Each tilting nacelle of a drone turns on two bearings, one near each side wall. This part holds the inboard bearing. The datum is the pivot axis on the inner face of the nacelle's side wall.

- Bearing 6804: 20 × 32 × 7 mm, with its outer end at the wall's face. The wall has a 29 mm hole there, and a 23 mm shaft comes through it.
- The part is bonded to the wall. In line with each rod the wall has a 7.9 mm hole, where the 7.6 mm button head of an M4 screw seats on the part.
- Two spacer rods, 8 mm in diameter, with ends turned to 7.96 mm and tapped M4, tie it to the opposite bearing holder. Their axes lie 14 mm to each side and 37 mm below the pivot, and their ends stop 6 mm from the wall. They must set both bearings in line.
- Radial load on the bearing: up to 250 N, from thrust, the tip panel's lift and fast tilting.
- Weight counts twice, because it is also swung.

Quantity: 24 a year.

The bearing and both rods have to sit true to one another, so I mill the part from 6061 aluminium. It is 8 mm thick: 7 for the bearing and 1 for a shoulder behind it. The seat is bored to 32.02 mm and opens toward the wall, whose smaller hole then keeps the bearing in.

A ring of 20 mm radius leaves 4 mm of metal round the seat. 250 N on 32 × 7 mm is only 1.1 MPa, so the ring is there for stiffness and for holding the bore round. Two legs, 12 mm wide, run down to the rods. The 16 mm slot between them takes out metal that carries little, and its round end leaves 4 mm below the seat.

Each rod sits in a pocket 8 mm across and 2 mm deep. The pocket locates it, so the M4 screw, in a 4.5 mm hole, only has to clamp.

The part in CadQuery (millimetres):

```python
"""Cheek. The bearing's seat opens to z = 0, the face that lies on the nacelle's side."""

import cadquery as cq

PIVOT_BEARING = (20, 32, 7, 23.8)
CHEEK_T, CHEEK_RING, CHEEK_LEG = 8, 20, 12  # the ring is the radius round the bearing
ROD_D = 8
ROD_DROP = 37
ROD_SEAT = 2


def turned(profile):
    """A round piece about z, from the corners (diameter, z) of its half section."""
    return (
        cq.Workplane("XZ")
        .polyline([(d / 2, z) for d, z in profile])
        .close()
        .revolve(360, (0, 0, 0), (0, 1, 0))
    )


CHEEK_SCREWS = [(side * (CHEEK_RING - CHEEK_LEG / 2), -ROD_DROP) for side in (-1, 1)]
PIVOT_SEAT = (PIVOT_BEARING[1] + 0.02, PIVOT_BEARING[2])


def cheek_outline():
    """The ring round the bearing, with a leg to each spacer rod."""
    r, foot, gap = CHEEK_RING, -ROD_DROP - CHEEK_LEG / 2, 2 * (CHEEK_RING - CHEEK_LEG)
    return (
        cq.Workplane("XY")
        .moveTo(-r, 0)
        .threePointArc((0, r), (r, 0))
        .lineTo(r, foot)
        .lineTo(gap / 2, foot)
        .lineTo(gap / 2, -r - gap / 2)
        .threePointArc((0, -r), (-gap / 2, -r - gap / 2))
        .lineTo(-gap / 2, foot)
        .lineTo(-r, foot)
        .close()
    )


seat, depth = PIVOT_SEAT
result = (
    cheek_outline()
    .extrude(-CHEEK_T)
    .edges("|Z")
    .edges("<Y")
    .fillet(CHEEK_LEG / 3)
    .copyWorkplane(cq.Workplane("XY"))
    .circle(seat / 2 - 1.5)
    .pushPoints(CHEEK_SCREWS)
    .circle(2.25)
    .cutBlind(-CHEEK_T)
    .cut(turned([(0, 0), (seat + 0.6, 0), (seat, -0.3), (seat, -depth), (0, -depth)]))
)
rod_seat = turned([(0, 0), (ROD_D + 0.6, 0), (ROD_D, 0.3), (ROD_D, ROD_SEAT), (0, ROD_SEAT)])
for x, y in CHEEK_SCREWS:
    result = result.cut(rod_seat.translate((x, y, -CHEEK_T)))
```
